Two identical pivots go into every hand tube bender, 60,000 a year in all, and each lets an aluminium lever turn freely while it stays fixed for good to a steel link. The lever's hub is 30 mm long with a 12 mm bore that opens to 13 mm at the far end; the link beyond its near end is 5 mm thick, with an 8 mm hole countersunk to 9 mm on the hub's side. Supported only by the link, the pivot carries 7.5 Nm of bending at that joint during a bend, and 2.0 kN across it when the lever is forced against its stop, in damp conditions and without upkeep.

A shouldered rivet does the whole job in one piece. I cold head it from C10C wire, which is soft enough for its tail to be set at assembly, then tumble and zinc plate it.

The shank is 11.9 mm, for 0.1 mm of running clearance. It measures 30.5 mm from head to shoulder, so the hub keeps 0.5 mm of end float however hard the tail is set. The 8 mm tenon fills the link's hole. Taking the 7.5 Nm alone it would see 150 MPa, and the broad shoulder against the link relieves it. A 0.5 mm radius at its root sits in the link's countersink.

The head is 16.5 mm across and 3 mm thick, enough to overlap the 13 mm mouth of the bore. The tail is spread to a ring of 11.5 mm, under one and a half times the tenon, so that it doesn't split, and a low dome finishes it.

CAD program (FreeCAD, mm):

```python
"""Pin. Shoulder rivet as set: the tenon fills the link's hole, and its end is spread to a dome within a ring."""

import math

import FreeCAD as App
import Part
from FreeCAD import Vector

BORE_D = 12
HUB_L = 30
LINK_T, PIN_PLAY, LINK_GAP, HEAD_GAP = 5, 0.1, 0.25, 0.25
TENON_D = 8
TENON_ROOT_R = 0.5
HEAD_D, HEAD_H, HEAD_R, UNDER_HEAD_R = 16.5, 3, 0.8, 0.6
RING_D, RING_H, RING_R, DOME_D, DOME_H = 11.5, 1.2, 0.5, 8.5, 1.7
SHANK_L = HUB_L + LINK_GAP + HEAD_GAP


def circles_at(shape, z):
    """Full circular edges at height z"""
    return [e for e in shape.Edges if e.isClosed() and abs(e.CenterOfMass.z - z) < 1e-4]


def pin_body(tenon_d=TENON_D, tenon_l=LINK_T):
    """Head, shank, shoulder at z = 0, and tenon"""
    shank_r, top = (BORE_D - PIN_PLAY) / 2, -SHANK_L - HEAD_H
    head = Part.makeCylinder(HEAD_D / 2, HEAD_H, Vector(0, 0, top))
    shank = Part.makeCylinder(shank_r, SHANK_L, Vector(0, 0, -SHANK_L))
    tenon = Part.makeCylinder(tenon_d / 2, tenon_l)
    body = head.multiFuse([shank, tenon])
    body = body.makeFillet(HEAD_R, circles_at(body, top))
    # Head rim and shank root
    body = body.makeFillet(UNDER_HEAD_R, circles_at(body, -SHANK_L))
    tenon_root = min(circles_at(body, 0), key=lambda e: e.Length)
    return body.makeFillet(TENON_ROOT_R, [tenon_root])


ring_z = LINK_T + RING_H
dome_r = ((DOME_D / 2) ** 2 + DOME_H**2) / (2 * DOME_H)
ring = Part.makeCylinder(RING_D / 2, RING_H, Vector(0, 0, LINK_T))
ring = ring.makeFillet(RING_R, circles_at(ring, ring_z))
dome = Part.makeSphere(
    dome_r,
    Vector(0, 0, ring_z + DOME_H - dome_r),
    Vector(0, 0, 1),
    math.degrees(math.asin((dome_r - DOME_H) / dome_r)),
    90,
    360,
)

result = pin_body().multiFuse([ring, dome]).removeSplitter()
Part.show(result)
```
